- It shuts the arched opening where a kiosk hands over ice cream. Customers should see through it.
- Datum: the deck's top, on the opening's centre line.
- Opening: 216 wide, ending in a half circle centred 158 up.
- Guide behind the opening, concentric with it: a channel 12 deep, its rear lip 115 from the centre line, its outer wall 127.
- It sinks 285 through a deck slot 256 x 10, until nothing stands above the deck. Shut, it still fills the slot.
- A soft contact strip, 6 high and 5 thick, goes along the crown down to the half circle's ends.
- Drive: a block 12 thick against the rear, with four 5 mm holes 40 x 32 apart, centred 85 below the deck. Behind it sits the carriage, 70 x 60, with M4 threads in line with the holes.
- Load: a hand's push of 100 N.
- 120 a year.

Clear, light and cut to any outline: that points to cast acrylic, laser-cut. Glass would have to be toughened after shaping, and drilled. A 5 mm sheet matches the contact strip and runs in the 10 mm slot.

The sheet is 250 wide, so it laps each rear lip by 10 mm and clears the channel's outer walls by 2. A 100 N push on the 170 mm high straight part, between lips 230 apart, gives about 8 MPa. The sheet bows some 5 mm, and the lips still hold it. Cast sheet can be as thin as 4.1 mm, which makes it 12 MPa and some 9 mm; its edges then draw in by less than 1 mm, so the lips hold that too.

The crown has a radius of 119, with a 6 mm step at each end where the strip stops. With the strip it reaches 283 above the deck, so the 285 stroke sinks it fully. The full width goes on 12 mm below the deck, then narrows to a 70 mm tail for the drive. The tail's four holes are 7.2 mm, to take sleeves that carry the screws' pull, as squeezed acrylic cracks. But cast 5 mm sheet can be some 0.9 mm thicker or thinner, so sleeves of one length won't do: at 5.2 mm they would leave the thickest sheet 0.7 mm proud, for the screws to squeeze. So each gate is measured at its holes, and the sleeves' designer is asked for a set of four to go with it, 0.2 mm longer than it is thick: 4.3 to 6.1 mm. Even through the longest, an M4 x 25 screw with a 0.8 mm washer reaches 6 mm into the carriage.

CAD program (CadQuery, mm):

```python
"""Gate, drawn lying flat: y is up, with the deck's top at y = 750, and x = 0 is the opening's centre line. The rear face is z = 0."""

import cadquery as cq

DECK_Z = 750
ARCH_Z = 908
GATE_T = 5
GATE_R = 125
GATE_FOOT_Z = 665
GATE_EDGE, GATE_SLEEVE_D = 6, 7

GATE_SCREWS = (40, 32)
CARRIAGE = (70, 60)

low, foot = DECK_Z - 12, GATE_FOOT_Z - CARRIAGE[1] / 2
arch_r = GATE_R - GATE_EDGE

result = (
    cq.Workplane("XY")
    .moveTo(-35, foot)
    .lineTo(-35, low - 40)
    .lineTo(-GATE_R, low)
    .lineTo(-GATE_R, ARCH_Z)
    .lineTo(-arch_r, ARCH_Z)
    .threePointArc((0, ARCH_Z + arch_r), (arch_r, ARCH_Z))
    .lineTo(GATE_R, ARCH_Z)
    .lineTo(GATE_R, low)
    .lineTo(35, low - 40)
    .lineTo(35, foot)
    .close()
    .extrude(GATE_T)
)

result = result.edges(cq.selectors.BoxSelector((-36, low - 41, -1), (36, low - 39, GATE_T + 1))).fillet(20)
result = result.edges("|Z and <Y").fillet(5)

result = (
    result.cut(
        cq.Workplane("XY", origin=(0, GATE_FOOT_Z, 0))
        .rarray(*GATE_SCREWS, 2, 2)
        .circle((GATE_SLEEVE_D + 0.2) / 2)
        .extrude(GATE_T)
    )
)
```
